Design the seal between a robot's rear connector plate and its cast base, which must keep out coolant mist to IP54. Measured from the plate's centre, the plate is 200 × 150 mm with 9 mm corners, the opening in the base is 166 × 112 mm, and twelve M5 screws stand at x ±92, y ±22 and ±66, and at x ±30, y ±66. A battery case of 43 × 75 mm outside, centred at x 56, y −2, presses on the same side of the plate and must be sealed too; inside it are a 32 × 48 mm hatch on the same centre and four M3 studs at ±14, ±30 from that centre. The plate comes off for service now and then, and 300 are needed a year.

Two seals lie in one plane, so one flat sheet does both and can't be left half fitted. NBR stands up to coolant and oil. At 300 a year it is laser-cut, which needs no tool.

The sheet is 2 mm thick and is squeezed to 1.6 mm, a fifth of its height. The frame follows the plate outside and the opening inside, which leaves bands 17 to 19 mm wide with room for the 5.5 mm screw holes. A patch of 58 × 77 mm covers the battery case's rim and runs on to x 91, where it joins the frame, so the piece stays whole. The hatch is cut out of the patch. The stud holes are only 3 mm, so the rubber closes round the threads, which go right through the plate.

The model, in FreeCAD:

```python
"""Gasket. One sheet seals the plate to the base and the battery case and the standoffs' threads to the plate."""

import FreeCAD as App
import Part
from FreeCAD import Vector

CLEAR = {3: 3.4, 4: 4.5, 5: 5.5, 6: 6.6, 8: 9, 10: 11, 12: 13.5, 14: 15.5, 16: 17.5}

# width, height, corner radius
PANEL_OUTLINE, PANEL_WINDOW = (200, 150, 9), (166, 112, 12)
GASKET_SHEET = 2  # as cut
PANEL_SCREWS = tuple((side * x, side * y) for side in (1, -1) for x, y in ((92, -66), (92, -22), (92, 22), (92, 66), (30, 66), (-30, 66)))
PANEL_SCREW_SIZE = 5
BOARD_AT = (56, -2)
BOARD_HOLES = ((14, 30), (-14, 30), (-14, -30), (14, -30))
STANDOFF_TAPS = tuple((BOARD_AT[0] + x, BOARD_AT[1] + y) for x, y in BOARD_HOLES)
STANDOFF_TAP_SIZE = 3
HATCH = (32, 48, 4)


def rounded(width, height, radius, x=0, y=0):
    """A rounded rectangle centred on x, y, as thick as the sheet."""
    box = Part.makeBox(width, height, GASKET_SHEET, Vector(x - width / 2, y - height / 2, 0))
    upright = [e for e in box.Edges if e.BoundBox.ZLength > GASKET_SHEET / 2]
    return box.makeFillet(radius, upright)


gasket = rounded(*PANEL_OUTLINE).cut(rounded(*PANEL_WINDOW))
gasket = gasket.fuse(rounded(58, 77, 5, BOARD_AT[0] + 6, BOARD_AT[1])).removeSplitter()

cuts = [rounded(*HATCH, *BOARD_AT)]
for x, y in STANDOFF_TAPS:
    cuts.append(Part.makeCylinder(STANDOFF_TAP_SIZE / 2, GASKET_SHEET, Vector(x, y, 0)))
for x, y in PANEL_SCREWS:
    cuts.append(Part.makeCylinder(CLEAR[PANEL_SCREW_SIZE] / 2, GASKET_SHEET, Vector(x, y, 0)))
gasket = gasket.cut(cuts)

result = gasket
Part.show(result)
```
